We need the large wheel of the first gear stage in a robot's flipper drive. It turns the input of a 100:1 reducer.

The pinion is hardened steel with 17 teeth of module 1 and a 20° pressure angle. It is 9 mm wide, and its axis is 45 mm from the reducer's. The reducer's input is a steel sleeve, 32 mm outside and 26 mm inside, because the flipper shaft runs through it. Sleeve and gear must turn as one.

The gear's room is 78 mm across and 13 mm deep. The pinion runs at up to 3200 rpm in both directions. When the clutch behind the reducer slips at 100 N m, the gear sees about 1.4 N m. The case is greased and lies inside a sealed hull. Quantity: 20 a year.

Centres of 45 mm with a 17-tooth pinion of module 1 give 2 × 45 − 17 = 73 teeth. The tips then reach 75 mm and clear the case by 1.5 mm all round.

The load is light. 1.4 N m at a radius of 36.5 mm is 38 N, some 12 MPa in the root of an 8 mm wide tooth. Wear matters more, since the pinion is hard and fast. So I hob the gear in 16MnCr5, case-harden it and grind the bore.

The sleeve's wall is only 3 mm, too thin for a keyway. A press fit with 0.04 mm of interference carries the torque many times over. A small lead-in starts the gear straight.

Eight 11 mm holes on a circle of 50 mm take out about 48 g. They leave 3.5 mm of metal to the bore and 4.75 mm to the tooth roots.

The model, in CadQuery:

```python
"""Flipper gear."""

from math import acos, cos, pi, radians, sin, tan
import cadquery as cq

PRESS = 0.02
LEAD = 0.5
FLIP_MODULE = 1
FLIP_TEETH = 73
FLIP_GEAR_W = 8


def gear_outline(module, teeth):
    """Involute teeth of 20 degrees, the first on X."""
    pitch = module * teeth / 2
    base, tip, root = pitch * cos(radians(20)), pitch + module, pitch - 1.25 * module
    involute = lambda r: tan(acos(base / r)) - acos(base / r)
    half = lambda r: (pi / 2 - 0.05) / teeth + involute(pitch) - involute(r)
    outline = cq.Workplane("XY")
    for k in range(teeth):
        middle = 2 * pi * k / teeth
        spot = lambda r, way: (r * cos(middle + way * half(r)), r * sin(middle + way * half(r)))
        outline = outline.lineTo(*spot(root, -1)) if k else outline.moveTo(*spot(root, -1))
        outline = (
            outline.threePointArc(spot((root + tip) / 2, -1), spot(tip, -1))
            .threePointArc(spot(tip, 0), spot(tip, 1))
            .threePointArc(spot((root + tip) / 2, 1), spot(root, 1))
        )
    return outline.close()


bore = 32 - 2 * PRESS

gear = (
    gear_outline(FLIP_MODULE, FLIP_TEETH)
    .extrude(FLIP_GEAR_W)
    # A bore with a lead-in
    .faces(">Z")
    .workplane(origin=(0, 0, 0))
    .cskHole(bore, bore + 2 * LEAD, 90)
    .faces(">Z")
    .workplane(origin=(0, 0, 0))
    .polarArray(50 / 2, 0, 360, 8)
    .hole(11)
)

result = gear
```
